On a wheeled wall-cutting machine, a slim pole is pushed up by hand to the ceiling to steady the mast. This part guides the pole beside a mast post.

What it must do:
- Let a round pole of 12.7 mm slide freely through 1.3 m of travel, also when dusty. The pole is 1.4 m long: on its way up it leaves the lower guide after 0.05 m and the upper one after 0.8 m, and it must go back in from above. A separate guide near the post's top, 26 mm long with a 13 mm bore, holds it meanwhile; its lower end is 0.53 m above the upper guide of this kind.
- Hold the pole's axis parallel to the post and 9.5 mm from the post's flat outer face, which is mild steel.
- Stay on the post permanently. The post is painted after assembly, and the pole must still run afterwards.
- Take only light side loads; the 500 N along the pole is held elsewhere.

Two guides sit on each machine, one above the other, so we need 400 a year.

With the pole's axis 9.5 mm from the post, a round collar of 19.05 mm just touches the face and can be welded along that line. It needs no bracket or flat. I turn it from S235 bar, which welds well to the post.

The bore is 13 mm. That leaves 0.3 mm of play on the pole, enough for dust and for two collars that are not perfectly in line. The wall is 3 mm, so there is metal for the weld beside the bore. A length of 16 mm guides the pole without a long bore to align. Both ends of the bore have a 0.5 mm lead-in, which catches a pole that is up to 0.65 mm off centre. A pole that comes down to the upper collar can be further off: 0.3 mm of play in the 26 mm top guide lets its end stray by 0.3 / 26 x 526 = 6 mm. It must therefore be steered into the collar by hand. The bore is masked when the frame is coated, since paint would use up the play.

The model, in build123d:

```python
"""Pole collar."""

from build123d import *

LEAD = 0.5
POLE_BORE = 13
COLLAR_D = 19.05
COLLAR_L = 16


def outline(*corners):
    """A polygon; a corner's third number is its radius."""
    with BuildSketch() as shape:
        with BuildLine():
            Polyline(*[corner[:2] for corner in corners], close=True)
        make_face()
        for x, y, *radius in corners:
            if radius:
                fillet(shape.vertices().sort_by_distance((x, y, 0))[0], radius[0])
    return shape.sketch


def steps(sizes, start=0.0, bore=False):
    """Radius and z along a row of (diameter, length), with a lead-in at both ends and, except in a bore, on every shoulder more than 1 high."""
    points, way = [], -1 if bore else 1
    for k, (d, length) in enumerate(sizes):
        before, after = (sizes[j][0] if 0 <= j < len(sizes) else None for j in (k - 1, k + 1))
        lead = way * LEAD * (length > 3 * LEAD)
        for other, z, inward in ((before, start, 1), (after, start + length, -1)):
            stands_out = other is None or (not bore and d - other > 4 * LEAD)
            ends = [(d / 2 - lead, z), (d / 2, z + inward * LEAD)] if stands_out and lead else [(d / 2, z)]
            points += ends[::inward]
        start += length
    return points


def half_section(outside, inside=None, start=0.0):
    """Half section of a turned piece about z, from rows of (diameter, length)."""
    outer = steps(outside, start)
    inner = steps(inside, start, bore=True) if inside else [(0, start), (0, outer[-1][1])]
    return Plane.XZ * outline(*outer, *inner[::-1])


with BuildPart() as collar:
    revolve(half_section([(COLLAR_D, COLLAR_L)], [(POLE_BORE, COLLAR_L)], -COLLAR_L / 2), Axis.Z)

result = collar.part
```
